This part ties the front ends of two rails together in a school kit car, and meets a wall together with the rails' ends. Positions are from the car's centre line.

- The rails' inboard faces stand 40 mm apart. The part sets this gap while a pupil fits the screws.
- It lies on the rails' flat tops, each 10 mm wide.
- One 2 x 6 mm screw a side, at 25 mm from the centre line, needs 4 mm of thread in the rail below.
- The wheels reach 46.6 mm to each side. The part should meet a table leg before they do.
- The car weighs 90 g and may hit at 3 m/s.
- Pupils fix their own additions to it with 2 mm screws, at 5 mm pitch.
- Overall width of the car: 115 mm at most.
- 20,000 a year.

A flat strip does this job: 100 x 10 x 2 mm, moulded in PP, which bends in a knock rather than cracking. At 100 mm it reaches 3.4 mm past the wheels on each side. Its 2 mm thickness leaves 4 mm of a 6 mm screw for the rail.

Nineteen holes at 5 mm pitch run along it. They are 1.6 mm pilots, in which a 2 mm screw cuts its own thread. Only the two over the rails are 2.3 mm, so that the screws pass and clamp. The four at 20 and 30 mm from the centre line lie half over the rails' edges, where a screw would run into the rail, so thirteen are left for the pupils' additions.

Four small lugs underneath, two for each rail, drop between the rails and set the gap with 0.1 mm of play a side. They are 1.5 mm deep, with a chamfer to lead them in. The sides have 2 degrees of draft, and the top edges are rounded for small hands.

The model, in CadQuery:

```python
"""Front strip. A row of pilot holes runs along it; the two over the middle of the rails are wider and let the screws through."""

import cadquery as cq

PITCH = 5
WALL = 2
LEAD_IN = 0.3
CLEAR_D = 2.3  # for the screws in the strips
PILOT_D = 1.6  # the screws cut their own thread in it
RAIL_SIDE = 10
RAIL_GAP = 40  # between the upright flanges
STRIP_LEN, STRIP_W, STRIP_HOLES = 100, 10, 19
STRIP_R, STRIP_EDGE, STRIP_DRAFT = 1, 0.3, 2
STOP_LEN, STOP_T, STOP_H, STOP_PLAY = 2, 1.2, 1.5, 0.1  # lugs under the strips, which the rails lie against
HUB_DRAFT = 3
HOLE_LINE_Y = (RAIL_GAP + RAIL_SIDE) / 2
SIDES = (-HOLE_LINE_Y, HOLE_LINE_Y)
FRONT_STRIP_SCREWS = [(0, y) for y in SIDES]


outline = cq.Sketch().rect(STRIP_W, STRIP_LEN).vertices().fillet(STRIP_R)
blank = (
    cq.Workplane("XY")
    .placeSketch(outline)
    .extrude(WALL, taper=STRIP_DRAFT)
    .faces(">Z")
    .edges()
    .fillet(STRIP_EDGE)
)

# Two stops at each rail set the gap between the rails
stops = (
    cq.Workplane("XY")
    .workplane(invert=True)
    .rarray(PITCH, RAIL_GAP - 2 * STOP_PLAY - STOP_T, 2, 2)
    .rect(STOP_LEN, STOP_T)
    .extrude(STOP_H, taper=HUB_DRAFT)
)
blank = blank.union(stops).faces("<Z").edges("<Y or >Y").chamfer(LEAD_IN)

strip = (
    blank.faces(">Z")
    .workplane(origin=(0, 0, 0))
    .rarray(PITCH, PITCH, 1, STRIP_HOLES)
    .hole(PILOT_D)
    .pushPoints(FRONT_STRIP_SCREWS)
    .hole(CLEAR_D)
)

result = strip
```
